Two fans must draw cooling air down through a fuel cell stack. Design what joins them to it. Datum is the level underside of the stack's two end plates, whose inner faces are 210.5 mm apart and which are 12 mm thick. The cells end 10 mm above the datum, and air leaves them over a width of 134 mm. Below them four 4 mm tie rods run from end plate to end plate, their axes 6 mm above the datum, 17 and 51 mm to each side of the middle. Each end plate has two M4 threads from below, 120 mm apart; the pairs are 222.5 mm apart, and one end plate may sit 2 mm either way. The fans are 92 mm square and 38 mm deep, with an 88 mm bore and M4 holes 82.5 mm square; their centres lie 96 mm apart. They mount 6 mm below the datum, where a seal needs a flat face of 208 x 112 mm. Fans and guards weigh 0.54 kg. Air: 0.115 m³/s, up to 70 °C. 60 a year.

Only 6 mm lies between end plates and fans, yet air from the whole stack must reach two round bores. The part is a shallow tray with a 2 mm floor and two 88 mm openings. Below the cells it leaves 14 mm for the air to spread, and 10 mm where the air passes a tie rod.

Along both sides, lips rise between the end plates to 0.5 mm under the cells. They stand 136 mm apart, just outside the 134 mm air outlet, so the fans draw through the cells and not past them. The lips are about 3 mm shorter than the space between the end plates, which lets one plate shift.

Ears 3 mm thick lie under the end plates. Their holes are round at one end and slotted by 4 mm at the other, for the 2 mm either way. Eight bosses take brass M4 inserts for the fans. Their holes are 5.6 mm wide, as the usual M4 insert that is set in hot needs: a 5 mm hole would be 0.6 mm too narrow, and the insert would press out too much plastic and strain the boss. The 10 mm bosses keep a wall of 2.2 mm. Inserts differ between makers, so the one bought must be meant for a 5.6 mm hole.

Lips, ears and bosses on a thin tray would need a costly mould for 60 a year. Printed from PA12 powder they need neither mould nor supports, and PA12 bears 70 °C.

CAD program (CadQuery, mm):

```python
"""Fan shroud. It gathers the air under the cells and carries the fans.

x runs along the stack and z points up. The origin is the middle of the stack, so the brief's datum lies at z = -53.
"""

import cadquery as cq

SIDES = (1, -1)
CLEAR = {3: 3.4, 4: 4.5, 5: 5.5}  # ISO 273 clearance holes
CELLS = 80
CELL = (158, 86)
FOIL_T, ANODE_GAP, MEA_T, FIN_H = 0.08, 0.6, 0.3, 1.6
CELL_PITCH = FOIL_T + ANODE_GAP + MEA_T + FIN_H
CELLS_L = CELLS * CELL_PITCH + FOIL_T
COLLECTOR_T = 1
INSULATOR_T = 1
END_PLATE = (162, 106, 12)
END_PLATE_X = CELLS_L / 2 + COLLECTOR_T + INSULATOR_T
HANGER_X = 60
HANGERS = [(a * (END_PLATE_X + END_PLATE[2] / 2), b * HANGER_X) for a in SIDES for b in SIDES]
STACK_FLOAT = 2  # each way, for what the cells add up to
FAN_X = 48
FAN_HOLES = 82.5
FAN_BORE = 88
FAN_TOP = -59
SHROUD_W, SHROUD_WALL, SHROUD_EAR_T, INSERT_L = 144, 2, 3, 6
INSERT_HOLE_D = 5.6  # for the usual brass M4 insert, set in hot
FAN_SCREWS = [(s * FAN_X + a * FAN_HOLES / 2, b * FAN_HOLES / 2) for s in SIDES for a in SIDES for b in SIDES]


def hanger_holes(d, z, depth):
    """Round at the -x end, and slotted at the +x end, whose end plate may shift."""
    top = cq.Workplane("XY", origin=(0, 0, z))
    slots = top.pushPoints(HANGERS[:2]).slot2D(2 * STACK_FLOAT + d, d).extrude(-depth)
    rounds = top.pushPoints(HANGERS[2:]).circle(d / 2).extrude(-depth)
    return slots.union(rounds)


STACK_FACE = END_PLATE_X + END_PLATE[2]

rim, length = -END_PLATE[1] / 2, 2 * END_PLATE_X

outside = (
    cq.Workplane("XY", origin=(0, 0, FAN_TOP))
    .rect(length, SHROUD_W - 4 * SHROUD_WALL)
    .workplane(offset=rim - FAN_TOP)
    .rect(length, SHROUD_W)
    .loft()
)
ears = cq.Workplane("XY", origin=(0, 0, rim)).rect(2 * STACK_FACE, 2 * HANGER_X + 14).extrude(-SHROUD_EAR_T)
inside = (
    cq.Workplane("XY", origin=(0, 0, FAN_TOP + SHROUD_WALL))
    .rect(length - 2 * SHROUD_WALL, SHROUD_W - 6 * SHROUD_WALL)
    .workplane(offset=rim - FAN_TOP - SHROUD_WALL)
    .rect(length - 2 * SHROUD_WALL, SHROUD_W - 4 * SHROUD_WALL)
    .loft()
)
lips = (
    cq.Workplane("XY", origin=(0, 0, rim))
    .pushPoints([(-STACK_FLOAT / 2, s * (SHROUD_W - 2 * SHROUD_WALL) / 2) for s in SIDES])
    .rect(length - 1 - STACK_FLOAT, 2 * SHROUD_WALL)
    .extrude(-CELL[1] / 2 - 0.5 - rim)
)
fan_face = cq.Workplane("XY", origin=(0, 0, FAN_TOP))
bosses = fan_face.pushPoints(FAN_SCREWS).circle(5).extrude(INSERT_L + 1.5)
insert_holes = fan_face.pushPoints(FAN_SCREWS).circle(INSERT_HOLE_D / 2).extrude(INSERT_L + 1.5)
fan_bores = fan_face.pushPoints([(s * FAN_X, 0) for s in SIDES]).circle(FAN_BORE / 2).extrude(rim - FAN_TOP)

result = (
    outside.union(ears)
    .cut(inside)
    .union(lips)
    .union(bosses)
    .cut(insert_holes)
    .cut(fan_bores)
    .cut(hanger_holes(CLEAR[4], rim, SHROUD_EAR_T))
)
```
